Under the foam back of a large display spider lies a light cage of four upright steel arches, one behind the other. They need tying together lengthwise at four places round the back.

Datum: the cage's middle, on the long axis about which the arches curve. The arches are 6 mm round rod. Two have a centre-line radius of 220 mm and stand 43 mm ahead of and behind the datum; the other two have 180 mm and stand 130 mm ahead and behind. The foam rests directly on the outside of the arches, so nothing may stand out there.

The ties stop the arches from folding over when someone leans a hand on the back. All four should be the same piece. That makes 80 a year, in a damp bay.

The foam claims the outside of the arches, so the tie runs along the inside and touches all four.

Four points placed evenly about the middle lie on one circle. Through the arch centre lines its radius is 212.5 mm, centred 11.9 mm out from the long axis. Taking off one rod diameter, 6 mm, gives a centre-line radius of 206.5 mm, and the tie then rests against every arch without being forced. A straight rod would touch only the two outer arches.

It is S355 rod of 6 mm, the same as the arches, so both sides of each weld heat alike. A single constant radius means it can be rolled in one pass with no template.

The arc spans 79° and is about 286 mm long. Each end runs 7 mm past the last arch, which leaves room for the weld. Being symmetrical, it fits all four places either way round.

The model, in build123d:

```python
"""Thorax stringer."""

import math
from build123d import *

CAGE_HOOPS = [(130, 180), (43, 220)]
CAGE_ROD = 6


def thorax_stringer():
    """Height of the centre, radius and half angle of a rod that lies inside the two pairs of hoops."""
    (b, q), (a, p) = CAGE_HOOPS
    centre = (b * b + q * q - a * a - p * p) / (2 * (q - p))
    return centre, math.hypot(b, q - centre) - CAGE_ROD, math.degrees(math.atan2(b, q - centre)) + 2


def bent_rod(d, path):
    with BuildPart() as rod:
        with BuildSketch(Plane(path @ 0, z_dir=path % 0)):
            Circle(d / 2)
        sweep(path=path)
    return rod.part


centre, radius, half = thorax_stringer()
with BuildLine() as path:
    CenterArc((0, centre), radius, 90 - half, 2 * half)

result = bent_rod(CAGE_ROD, path.wire())
```
